On top of a sewer crawler's hull, this cover shuts in the main circuit board and the rear camera, and carries the lower pivots of the camera lift; 200 are needed a year. Measured from the hull's top and the middle of the wheelbase, the pivots lie 29.5 mm back and 13.5 up, with bearing faces 57 apart, and 74.5 back and 44.5 up, with faces 62 apart; they take M5 screws reaching 7 mm in, and the lift's flanges swing past 63.4 apart. The board spans 12 to 120 mm back and is 48 wide, an M12 cable gland looks forward 39 mm up, and the camera looks back 30 mm up through an 18 × 2 window between two 12 × 2 lamp windows at 20 mm each side, while the lift puts up to 9.2 N m on the pivots and the water outside reaches 1 bar.

The cover has to be a pressure wall and a pivot bracket at once, so I mill it in one piece from 6061-T6, then tumble and anodise it. At 200 a year a casting tool isn't worth buying.

The outside steps from 57 to 62 mm wide, which puts each pair of pivot faces where the links need them. A low front step, 20 mm high, holds the front pivots. The 51 mm tower behind it holds the rear pivots, gland and camera.

The room is milled from below in steps. It leaves 12 mm of metal behind each pivot face, enough for a blind M5 thread that doesn't pierce the seal. The roofs are 2.5 mm: over the 51 mm wide front room, 0.75 × 0.1 × 51² / 2.5² = 31 MPa at 1 bar.

A 4.5 mm flange takes eight countersunk M3 screws outside an O-ring groove. The rear wall is 9 mm thick, to seat the windows and their O-rings.

The part in build123d (millimetres):

```python
"""Deck housing. Carries the lift's lower pivots, and covers the main board and the rear camera."""

from functools import cache
from build123d import *

BOTH = (-1, 1)
FRONT = (-1, 0, 0)
REAR = (1, 0, 0)
RIGHT = (0, 1, 0)
UP = (0, 0, 1)
DOWN = (0, 0, -1)
PITCH = {1.6: 0.35, 2: 0.4, 2.5: 0.45, 3: 0.5, 4: 0.7, 5: 0.8, 6: 1, 8: 1.25}  # ISO 261 coarse
CLEARANCE = {1.6: 1.8, 2: 2.4, 2.5: 2.9, 3: 3.4, 4: 4.5}  # ISO 273 medium
SUNK_HEAD = 2.24  # ISO 10642: head over thread
CORD, FINE_CORD = 1.5, 1
GROOVE = {CORD: (2, 1.15), FINE_CORD: (1.5, 0.75)}  # width and depth of a face groove
GLAND_THREAD = 12
GLAND_REACH = 5
TYRE_D = 150
AXLE_Z = TYRE_D / 2
HULL_H = 70
HULL_TOP = AXLE_Z + HULL_H / 2
DECK_X, DECK_Y, DECK_T = (-4, 150), 42, 4.5
DECK_SCREWS = [(x, s * 36) for x in (2, 49, 97, 144) for s in BOTH]
STEP_X, STEP_Y, STEP_H, STEP_WIDENS = 6.5, 28.5, 20, (44, 49)
TOWER_X, TOWER_Y, TOWER_H = (67, 146), 31, 51
DECK_ROOM_X, DECK_ROOM_Y, DECK_ROOF = (10, 137), 25.5, 2.5
DECK_GLAND_Z, REAR_CAMERA_Z = 39, 30
FRONT_PIVOT, REAR_PIVOT = (29.5, 123.5), (74.5, 154.5)  # x, z
PIVOT_THREAD = 5
PIVOT_REACH = 7
FACE_LAMP_AT = 20
FACE_SCREW_AT = 11.5
SPOT_WAY_D = 2.5
LENS_GLASS, SPOT_GLASS, SPOT_D, SPOT_DEPTH = (18, 2), (12, 2), 7, 6
LENS_THREAD = 10
LENS_FLAT = 4.3
LENS_NUT = (12.5, 2)
LENS_WALL = 4.5


def section(*corners):
    """The half section of a turned piece, from corners (diameter, z) or (diameter, z, chamfer)."""
    spots, points = [Vector(c[0] / 2, c[1]) for c in corners], []
    for k, (corner, spot) in enumerate(zip(corners, spots)):
        beside = (spots[k - 1], spots[(k + 1) % len(spots)])
        points += [spot + (other - spot).normalized() * corner[2] for other in beside] if len(corner) > 2 else [spot]
    with BuildSketch(Plane.XZ) as half:
        Polygon(*points, align=None)
    return half.sketch


def rounded(plane, u, v, radius):
    """A rectangle from u[0] to u[1] and v[0] to v[1] with round corners."""
    with BuildSketch(plane) as outline:
        with Locations((sum(u) / 2, sum(v) / 2)):
            RectangleRounded(u[1] - u[0], v[1] - v[0], radius)
    return outline.sketch


def band(outline, width):
    """A strip of that width along the edge of an outline."""
    edge = outline.face().outer_wire()
    return Face(edge.offset_2d(width / 2), [edge.offset_2d(-width / 2)])


@cache
def cutter(*corners):
    """What a hole takes out: corners (diameter, depth) from its mouth to its floor."""
    with BuildPart() as tool:
        revolve(section((0, 0), *[(d, -depth) for d, depth in corners], (0, -corners[-1][1])), Axis.Z)
    return tool.part


def plain(d, depth):
    return cutter((d, 0), (d, depth))


def tapped(d, depth):
    """A blind thread, drilled two pitches deeper."""
    return cutter((d, 0), (d, depth), (d - PITCH[d], depth), (d - PITCH[d], depth + 2 * PITCH[d]))


def countersunk(d, depth):
    return cutter((SUNK_HEAD * d, 0), (CLEARANCE[d], (SUNK_HEAD * d - CLEARANCE[d]) / 2), (CLEARANCE[d], depth))


@cache
def ring_groove(bore, cord):
    """The face groove for an O-ring, which lies against its outer wall."""
    (width, depth), outside = GROOVE[cord], bore + 2 * cord + 0.2
    with BuildPart() as tool:
        revolve(section((outside - 2 * width, 0), (outside, 0), (outside, -depth), (outside - 2 * width, -depth)), Axis.Z)
    return tool.part


def holes(tool, facing, points):
    """Sinks a hole feature into a face that looks toward facing, at each point."""
    with Locations(*[Plane(origin=p, z_dir=facing) for p in points]):
        add(tool, mode=Mode.SUBTRACT)


def flatted_bore(plane, d, flat, corner, sides=(1,)):
    """A bore with a flat on each of those sides of x, and the corners that a cutter leaves."""
    with BuildSketch(plane) as outline:
        Circle(d / 2)
        with Locations(*[(s * (flat + d / 2), 0) for s in sides]):
            Rectangle(d, d, mode=Mode.SUBTRACT)
        fillet([v for v in outline.vertices() if abs(abs(v.X) - flat) < 1e-3 and abs(v.Y) > 1e-3], corner)
    return outline.sketch


def deck_seal_line(plane):
    return rounded(plane, (DECK_ROOM_X[0] - 4, DECK_ROOM_X[1] + 4), (-DECK_ROOM_Y - 4, DECK_ROOM_Y + 4), 10.5)


def camera_port(face, wall):
    """Seats for a camera's window and two lamps' windows, in a row along the x of the plane face."""
    at = lambda u, depth=0: tuple(face.from_local_coords((u, 0, -depth)))
    lamps, way = [s * FACE_LAMP_AT for s in BOTH], tuple(face.z_dir)
    holes(cutter((LENS_GLASS[0] + 0.2, 0), (LENS_GLASS[0] + 0.2, LENS_GLASS[1]), (LENS_NUT[0] + 0.2, LENS_GLASS[1]), (LENS_NUT[0] + 0.2, wall - LENS_WALL)), way, [at(0)])
    extrude(flatted_bore(Plane(face.origin, x_dir=DOWN, z_dir=way), LENS_THREAD + 0.3, LENS_FLAT + 0.03, 1.6), -wall, mode=Mode.SUBTRACT)
    holes(ring_groove(LENS_GLASS[0] - 2 * CORD, CORD), way, [at(0, LENS_GLASS[1])])
    holes(cutter((SPOT_GLASS[0] + 0.2, 0), (SPOT_GLASS[0] + 0.2, SPOT_GLASS[1]), (SPOT_D + 0.2, SPOT_GLASS[1]), (SPOT_D + 0.2, SPOT_DEPTH), (SPOT_WAY_D, SPOT_DEPTH), (SPOT_WAY_D, wall + 3)), way, map(at, lamps))
    holes(ring_groove(SPOT_GLASS[0] - 2 * FINE_CORD, FINE_CORD), way, [at(u, SPOT_GLASS[1]) for u in lamps])
    holes(tapped(2, 5.8), way, [at(s * FACE_SCREW_AT) for s in BOTH])


pivot_a, pivot_b = (FRONT_PIVOT[0], FRONT_PIVOT[1] - HULL_TOP), (REAR_PIVOT[0], REAR_PIVOT[1] - HULL_TOP)
with BuildPart() as deck:
    extrude(rounded(Plane.XY, DECK_X, (-DECK_Y, DECK_Y), 3), DECK_T)
    with BuildSketch() as step:
        half = [(STEP_X, STEP_Y), (STEP_WIDENS[0], STEP_Y), (STEP_WIDENS[1], TOWER_Y), (TOWER_X[0] + 5, TOWER_Y)]
        Polygon(*[(x, -y) for x, y in half], *half[::-1], align=None)
        fillet(step.vertices().group_by(Axis.X)[1], 8.5)
    extrude(amount=STEP_H)
    with BuildSketch() as tower:
        with Locations((sum(TOWER_X) / 2, 0)):
            Rectangle(TOWER_X[1] - TOWER_X[0], 2 * TOWER_Y)
        fillet(tower.vertices(), 2)
    extrude(amount=TOWER_H)
    chamfer(deck.edges().group_by(Axis.Z)[-1], 0.8)
    # The room inside, with a boss for each pivot
    room_y = (-DECK_ROOM_Y, DECK_ROOM_Y)
    extrude(rounded(Plane.XY, DECK_ROOM_X, room_y, 6.5), pivot_a[1] - 5, mode=Mode.SUBTRACT)
    with BuildSketch() as low:
        add(rounded(Plane.XY, DECK_ROOM_X, room_y, 6.5))
        with Locations(*[(DECK_ROOM_X[0], s * DECK_ROOM_Y) for s in BOTH]):
            Rectangle(2 * (pivot_a[0] + 5 - DECK_ROOM_X[0]), 2 * (DECK_ROOM_Y - STEP_Y + 12), mode=Mode.SUBTRACT)
        fillet([v for v in low.vertices() if v.X < pivot_a[0] + 6 and abs(v.Y) > DECK_ROOM_Y - 1 or v.X < DECK_ROOM_X[0] + 1], 6.5)
    extrude(amount=STEP_H - DECK_ROOF, mode=Mode.SUBTRACT)
    high_x = (TOWER_X[0] + GLAND_REACH, DECK_ROOM_X[1])
    extrude(rounded(Plane.XY, high_x, room_y, 6.5), pivot_b[1] - 5, mode=Mode.SUBTRACT)
    extrude(rounded(Plane.XY, high_x, (12 - TOWER_Y, TOWER_Y - 12), 6.5), TOWER_H - DECK_ROOF, mode=Mode.SUBTRACT)
    extrude(band(deck_seal_line(Plane.XY), GROOVE[CORD][0]), GROOVE[CORD][1], dir=UP, mode=Mode.SUBTRACT)
    holes(countersunk(3, DECK_T), UP, [(u, v, DECK_T) for u, v in DECK_SCREWS])
    for s in BOTH:
        holes(tapped(PIVOT_THREAD, PIVOT_REACH + 1.2), (0, s, 0), [(pivot_a[0], s * STEP_Y, pivot_a[1]), (pivot_b[0], s * TOWER_Y, pivot_b[1])])
    holes(plain(GLAND_THREAD, GLAND_REACH), FRONT, [(TOWER_X[0], 0, DECK_GLAND_Z)])
    camera_port(Plane((TOWER_X[1], 0, REAR_CAMERA_Z), x_dir=RIGHT, z_dir=REAR), TOWER_X[1] - DECK_ROOM_X[1])

result = deck.part
```
